Fixed foot of a 20 kg robot arm on an outdoor rover. Datum: centre of the mounting face; y to the rear.
- Below: M16 at (±155, ±185); 12 mm pins at (100, 195) and (−100, −195).
- Above: reducer flange, spigot 200, seated 235 up, twelve M12 on 160 driven from below; a 50 cable tube passes its middle. The turning column's underside is 285 up; a 348 × 8 lip seal closes the gap.
- Rear: connector plate 226 × 156, 225 back, centre 128 up, M6 at (±103, ±50) and (0, ±69). An M6 earth screw enters the foot's rear edge at (−40, 215), 11 up.
- Inside: leads loop at radius 130; their clamp hangs from two M6, 58 apart, at (−130, 0), 70 up.
- A stop lever on the column, radius 195 to 207, reaches down to 257 up and must be caught at the rear. It swings 44° to either side before it bears on the column, which lifts its lowest point to 271.
- Left: a drilled mark on the rim, 3 across and 276 up, lines up with the column's for mastering.
- Peaks: 3,400 N m tilting, 2,450 N m twisting. 20 a year.

Weight does no harm in the part that never moves, so it is cast iron: stiff, cheap and easy to machine. A sand mould with a core suits the hollow shape at 20 a year.

The body is a drum of radius 184 with a 12 wall. Tilting gives 3.4 × 10⁶ / (π × 178² × 12) = 3 MPa. The connector's opening removes about a sixth of the ring, so stiffness and sound casting set the wall. The rim widens to 189 round the seal's seat.

A 22 thick web carries the reducer. It leaves the space below free for the leads' loop and for driving the M12 screws. Eight holes in the web let water out. The foot is 374 × 430 and 25 thick, with faced seats for the M16 heads.

A cast cam, 18 wide, stands out to 210 at the rear and ends 280 up. It overlaps the hanging lever by 23, and still by 9 once the lever has swung against the column. It stays below the column.

The model, in build123d:

```python
"""Base."""

import functools
import math
from build123d import *

A2_Y, A2_Z = -160, 520                  # shoulder from the foot
FOOT_W, FOOT_L, FOOT_T = 374, 430, 25
DRUM_R, DRUM_H, DRUM_WALL = 184, 283, 12
LIP_R, LIP_Z = 189, 255
TABLE_Z, TABLE_T = 235, 22              # the web that carries the A1 reducer
BOX_Y, BOX_Z, BOX_W, BOX_H = 225, 128, 230, 160     # connector box
FOOT_BOLTS, FOOT_PINS, FOOT_SEAT = (155, 185), (100, 195), 19
RIM_SEAL = (348, 8)                     # its seat in the rim
LOOP_R, LOOP_CLAMP_Z = 130, 70          # the leads' slack loop for A1, and the ledge that their clamp hangs under
DISC_R = 193
DISC_Z = 285
A2_STOP_R = 145
A2_HORN_X = -116
ARM_FRONT, ARM_BACK = -516, 130
ARM_ROWS = [(ARM_FRONT, 79, 221, 71, 2), (-484, 81, 219, 69, 2), (-440, 88, 212, 62, 2), (-340, 96, 204, 54, 2), (-200, 92, 207, 56, 2.2),
            (-90, 80, 211, 59, 2.5), (-30, 76, 213, 60, 2.7), (30, 66, 213, 60, 3), (80, 54, 211, 60, 3.2), (ARM_BACK, 42, 209, 59, 3.5)]
WRIST_BACK, NECK_R = 320, 56
SWING_R, SWING_X, NOSE_R, NOSE_Y = 46, (-42, 32), 46.5, -97
RINGS = {"A1 case": (230, 12, 10), "A1 output": (160, 12, 12), "A1 gear": (77, 6, 6), "A2 case": (240, 20, 8), "A2 output": (130, 12, 12),
         "A3 case": (146, 16, 6), "A3 output": (84, 12, 10), "A4 case": (128, 12, 5), "A4 output": (56, 8, 8), "A5 case": (96, 10, 5, 0),
         "A5 output": (42, 8, 8), "A6 case": (82, 8, 5), "A6 output": (22, 6, 5), "trunnion": (66, 6, 4), "bearing cap": (89, 6, 4),
         "axle": (210, 8, 12), "hub": (96, 8, 12), "wheel motor": (215, 4, 12), "wheel": (205, 6, 16)}
PITCH = {3: 0.5, 4: 0.7, 5: 0.8, 6: 1, 8: 1.25, 10: 1.5, 12: 1.75, 16: 2, 20: 2.5}
TAP_DRILL = {3: 2.5, 4: 3.3, 5: 4.2, 6: 5, 8: 6.8, 10: 8.5, 12: 10.2, 16: 14}
CLEAR = {3: 3.4, 4: 4.5, 5: 5.5, 6: 6.6, 8: 9, 10: 11, 12: 13.5, 16: 17.5}
DRAFT = 1.5
MARK = (3, 2)                           # a drilled mastering mark
X, Y, Z = Vector(1, 0, 0), Vector(0, 1, 0), Vector(0, 0, 1)
BELOW = (Align.CENTER, Align.CENTER, Align.MAX)
CUT = Mode.SUBTRACT


def at(point, way=Z):
    """A place on a face that looks along way."""
    return Plane(origin=point, x_dir=Y if abs(Vector(way).X) > 0.9 else X, z_dir=way).location


def polar(radius, angle):
    return radius * math.cos(math.radians(angle)), radius * math.sin(math.radians(angle))


def spots(place, points):
    return [place * Pos(u, v) for u, v in points]


def circle_of(place, diameter, count, start=None):
    start = 180 / count if start is None else start
    return spots(place, [polar(diameter / 2, start + 360 * k / count) for k in range(count)])


def ring(name, place=Pos()):
    diameter, count, _, *start = RINGS[name]
    return circle_of(place, diameter, count, *start)


def radial(x, radius, angle):
    """A place that looks away from the x axis, at an angle from straight back."""
    return Pos(x, 0, 0) * Rot(angle - 90, 0, 0) * Pos(0, 0, radius)


def corners(u, v):
    return [(-u, -v), (u, -v), (u, v), (-u, v)]


def lifted(places, height):
    return [place * Pos(0, 0, height) for place in places]


def outline(points, radius=0, only=None):
    """A polygon; radius rounds all its corners, or only the numbered ones."""
    with BuildSketch(mode=Mode.PRIVATE) as sketch:
        area = sum(a[0] * b[1] - a[1] * b[0] for a, b in zip(points, [*points[1:], points[0]]))
        Polygon(*(points if area > 0 else points[::-1]), align=None)
        if radius:
            fillet([v for v in sketch.vertices() if only is None or any(math.dist((v.X, v.Y), points[k]) < 1e-4 for k in only)], radius)
    return sketch.sketch


def panel(width, height, radius=0, centre=(0, 0)):
    return outline([(centre[0] + u, centre[1] + v) for u, v in corners(width / 2, height / 2)], radius)


def pad(sketch, place, height, mode=Mode.ADD, taper=0):
    """Extrudes a sketch from a place."""
    extrude(place * sketch, height, dir=Plane(place).z_dir, taper=taper, mode=mode)


def turned(profile, place=Pos(), mode=Mode.ADD):
    """Revolves points (radius, height) about the place's z."""
    plane = Plane(place)
    revolve(place * Plane.XZ.location * outline(profile), Axis(plane.origin, plane.z_dir), mode=mode)


def holes(places, diameter, depth):
    with Locations(*places):
        Cylinder(diameter / 2, depth, align=BELOW, mode=CUT)


def pointed(places, diameter, depth):
    """Blind holes that end in the drill's point."""
    for place in places:
        turned([(0, 0), (diameter / 2, 0), (diameter / 2, -depth), (0, -depth - 0.3 * diameter)], place, CUT)


def tapped(places, thread, depth):
    """Blind threads; the drill goes four pitches deeper."""
    holes(places, thread, depth)
    holes(places, TAP_DRILL[thread], depth + 4 * PITCH[thread])


def seat(place, diameter, depth, lead=0.5):
    """A bore with a lead-in."""
    r = diameter / 2
    turned([(0, 0), (r + lead, 0), (r, -lead), (r, -depth), (0, -depth)], place, CUT)


def drafted(height):
    return height * math.tan(math.radians(DRAFT))


BOX_FACE, BOX_SCREWS = at((0, BOX_Y, BOX_Z), Y), [*corners(BOX_W / 2 - 12, 50), (0, 11 - BOX_H / 2), (0, BOX_H / 2 - 11)]
BASE_EARTH = at((-40, FOOT_L / 2, 11), Y)
CLAMP_SCREWS = [(-29, 0), (29, 0)]
BASE_CLAMP = at((-LOOP_R, 0, LOOP_CLAMP_Z), -Z)
DRAINS = circle_of(Pos(0, 0, TABLE_Z + 1), 290, 8)
GAUGE_ANGLES = (225, 130)
MARKS = {"Base": [at((-LIP_R, 0, DRUM_H - 7), -X)],
         "Column": [at((-DISC_R, 0, DISC_Z + 13), -X), at((A2_HORN_X, A2_Y, A2_Z - A2_STOP_R), -X)],
         "Arm": [at((0, ARM_FRONT + 6, ARM_ROWS[0][1]), -Z)],
         "Wrist body": [at((0, WRIST_BACK - 7, -NECK_R), -Z)],
         "Swing housing": [*(radial(SWING_X[1] - 5, SWING_R, angle) for angle in GAUGE_ANGLES), Pos(0, NOSE_Y + 4, NOSE_R)]}


def marks(name):
    pointed(lifted(MARKS[name], 0.5), MARK[0], MARK[1] + 0.5)


@functools.cache
def base_skin():
    lean = drafted(FOOT_L / 2)
    with BuildPart() as base:
        plan = [(s * (FOOT_W / 2 - lean * abs(v) / (FOOT_L / 2)), s * v) for s in (1, -1) for v in (-FOOT_L / 2, 0, FOOT_L / 2)]
        with BuildSketch() as foot:
            add(outline(plan))
            fillet([v for v in foot.vertices() if abs(v.Y) > 1], 20)
        extrude(amount=FOOT_T + lean)
        ridge = [(-FOOT_L / 2 - 1, FOOT_T - lean / 2), (0, FOOT_T + lean / 2), (FOOT_L / 2 + 1, FOOT_T - lean / 2), (FOOT_L / 2 + 1, 60), (-FOOT_L / 2 - 1, 60)]
        pad(outline(ridge), at((-FOOT_W, 0, 0), X), 2 * FOOT_W, CUT)        # draft on the foot
        turned([(0, 0), (DRUM_R, 0), (DRUM_R, LIP_Z - 5), (LIP_R, LIP_Z), (LIP_R, DRUM_H), (0, DRUM_H)])
        pad(panel(BOX_W + 2 * drafted(90), BOX_H + 2 * drafted(90), 18), BOX_FACE * Pos(0, 0, -90), 90, taper=DRAFT)
        pad(panel(18, 60, 4), at((0, DRUM_R - 6, DRUM_H - 33), Y), 32, taper=DRAFT)     # cam for the trailing stop
    return base.part


@functools.cache
def base_room():
    inside, under = DRUM_R - DRUM_WALL, TABLE_Z - TABLE_T
    with BuildPart() as room:
        turned([(0, 0), (inside, 0), (inside, under - 8), (inside - 16, under + 8), (118, under + 8), (102, under), (32, under), (32, TABLE_Z + 6),
                (112, TABLE_Z + 6), (122, TABLE_Z + 1), (inside - 8, TABLE_Z + 1), (inside, TABLE_Z + 9), (inside, DRUM_H), (0, DRUM_H)])
        pad(panel(BOX_W - 46, BOX_H - 42, 12), BOX_FACE, -90)
        pad(panel(100, 36, 8, (-10, 0)), BASE_CLAMP, -22, CUT)      # leaves the clamp's ledge
    return room.part


with BuildPart() as base:
    add(base_skin())
    add(base_room(), mode=CUT)
    table = at((0, 0, TABLE_Z + 6))
    seat(table, 200, 6)
    holes([table], 70, 40)
    holes(DRAINS, CLEAR[8], 20)
    holes(ring("A1 output", table), CLEAR[12], 40)
    bolts = spots(at((0, 0, FOOT_SEAT)), corners(*FOOT_BOLTS))
    holes(bolts, CLEAR[16], FOOT_SEAT)
    holes(lifted(bolts, 12), 30, 12)
    for s in (-1, 1):
        seat(at((s * FOOT_PINS[0], s * FOOT_PINS[1], 0), -Z), 12, 32, 1)
    holes([Pos(0, 0, DRUM_H)], *RIM_SEAL)
    tapped([*spots(BOX_FACE, BOX_SCREWS), BASE_EARTH, *spots(BASE_CLAMP, CLAMP_SCREWS)], 6, 12)
    marks("Base")

result = base.part
```
